This part closes the underside of a small railcar's chassis: it keeps two axles in their slots, shields their gears from fluff and carries the couplers. x is from the cabin's middle, heights from the wheel flange tips; the rail top is at 1.

The chassis ends flush at 5.65. Its bosses have 1.76 mm pilot holes at x -11.3 and 15.9, and through holes at -26.5 and 31.1 for screws into the body. Beyond the axles it is open up to height 9 between inner frames at y ±4.2, but for the 5 mm bosses of the through holes and cross walls that begin at x -34.05 and 32.65. The 2 mm axles lie at x -18.4 and 23, height 6.75. Each carries a gear 6 mm across and 2.4 wide, with 4 mm hubs out to y ±3.4. Axles shift 0.1 mm lengthwise.

Coupler posts, 2 mm thick, stand at x -37.75 and 36.35 and end at 4.6. The couplers rest on this part, press down with 3 N, and have a knuckle from 4.6 mm outside the post. Current strips start at y ±6.1. Stay above height 2. Yearly need: 20,000.

Everything drops in from below, so one cover can close it all: a black ABS moulding from a two-plate mould.

It is a plate 1.2 mm thick and 11.4 mm wide, with its top 0.1 mm under the axles. Four 2.6 mm holes take 2.2 mm screws. That lets the plate shift 0.2 mm each way, so the gear pans are 0.4 mm longer than round. With 0.25 mm of room besides, the teeth stay at least 0.1 mm clear. The pans have 0.9 mm walls and reach down to 2.6, above the limit of 2.

Each end is a round lip of 4.3 mm radius about the coupler post. Being round, it clears the knuckle at any swing. With 3 N on the rear lip's edge, 15.55 mm from the screw, the plate sees about 22 MPa at the screw hole even without its ribs. Two ribs beside each outer screw, 2.6 mm high, stiffen the ends.

The model, in CadQuery:

```python
"""Keeper."""

from math import cos, radians, sin
import cadquery as cq

PLAY = 0.1
SIDES = 1, -1  # the car's left side (+y), then its right
TREAD_R = 5.75
FLANGE_H = 1.0
AXLE_D = 2
HUB_D = 4
MID, WHEELBASE = 2.3, 41.4
AXLES = MID - WHEELBASE / 2, MID + WHEELBASE / 2
AXLE_Z = TREAD_R + FLANGE_H
MODULE = 0.3
TEETH = 18
GEAR_W = 2.4
GEAR_D = MODULE * (TEETH + 2)
REAR_FACE = -42.7
FRONT_FACE = 41.3
STOCK_L = 3.9
BUFFER_L = 1.65
SPINE_IN = 4.2
KEEPER_Y = 5.7
KEEPER_T = 1.2
KEEPER_TOP = AXLE_Z - AXLE_D / 2 - PLAY
PAN_GAP, PAN_WALL = 0.25, 0.9  # closed pans under the gears clear the rails by 1.6 mm
SCREW_D = 2.2
CLEARANCE = 2.6
SPACER_D = 5
KEEPER_PLAY = CLEARANCE - SCREW_D  # the pans are so much longer, and clear the teeth wherever the keeper sits on its screws
KEEPER_SCREWS, BODY_SCREWS = (MID - 13.6, MID + 13.6), (MID - 28.8, MID + 28.8)
COUPLER_IN = 10.5
POST_D = 2
SWING = 12
CROSSBAR = (3.4, 4.4)
CROSSBAR_Y = 4.3
POCKET_BACK = -2.5
POCKET_LIP = 4.3
POSTS = REAR_FACE - STOCK_L - BUFFER_L + COUPLER_IN, FRONT_FACE + STOCK_L + BUFFER_L - COUPLER_IN
SWING_STOP = CROSSBAR[0] * cos(radians(SWING)) - CROSSBAR_Y * sin(radians(SWING))


def level(z):
    return cq.Workplane("XY", origin=(0, 0, z))


def gear_pan(wall=0):
    """The room for a worm wheel and its hubs, or with a wall the pan round it."""
    pan = cq.Workplane("XZ")
    for across, wide in (GEAR_D, GEAR_W + 1), (HUB_D, 2 * (SPINE_IN + PLAY)):
        height = across + 2 * (PAN_GAP + wall)
        pan = pan.union(
            cq.Workplane("XZ").slot2D(KEEPER_PLAY + height, height).extrude(wide / 2 + wall, both=True)
        )
    above = level(KEEPER_TOP - AXLE_Z).box(20, 20, 10, centered=(True, True, False))
    return pan.cut(above)


post_points = [(x, 0) for x in POSTS]
screw_points = [(x, 0) for x in KEEPER_SCREWS + BODY_SCREWS]

keeper = (
    level(KEEPER_TOP)
    .center(sum(POSTS) / 2, 0)
    .rect(POSTS[1] - POSTS[0] + 2 * SWING_STOP, 2 * KEEPER_Y)
    .extrude(-KEEPER_T)
    .union(level(KEEPER_TOP).pushPoints(post_points).circle(POCKET_LIP).extrude(-KEEPER_T))
    .cut(level(KEEPER_TOP).pushPoints(post_points).circle(POST_D / 2 + 2 * PLAY).extrude(-KEEPER_T))
    .cut(level(KEEPER_TOP).pushPoints(screw_points).circle(CLEARANCE / 2).extrude(-KEEPER_T))
)

for x in AXLES:
    keeper = keeper.union(gear_pan(PAN_WALL).translate((x, 0, AXLE_Z)))
    keeper = keeper.cut(gear_pan().translate((x, 0, AXLE_Z)))

# stiffening ribs
for axle, post, way in zip(AXLES, POSTS, (-1, 1)):
    x0 = axle + way * GEAR_D / 2
    x1 = post + way * (POCKET_BACK - KEEPER_T - 2 * PLAY)
    keeper = keeper.union(
        level(KEEPER_TOP)
        .pushPoints([((x0 + x1) / 2, side * (SPACER_D / 2 + SPINE_IN) / 2) for side in SIDES])
        .rect(abs(x1 - x0), SPINE_IN - SPACER_D / 2 - 2 * 0.3)
        .extrude(2.6)
    )

result = keeper
```
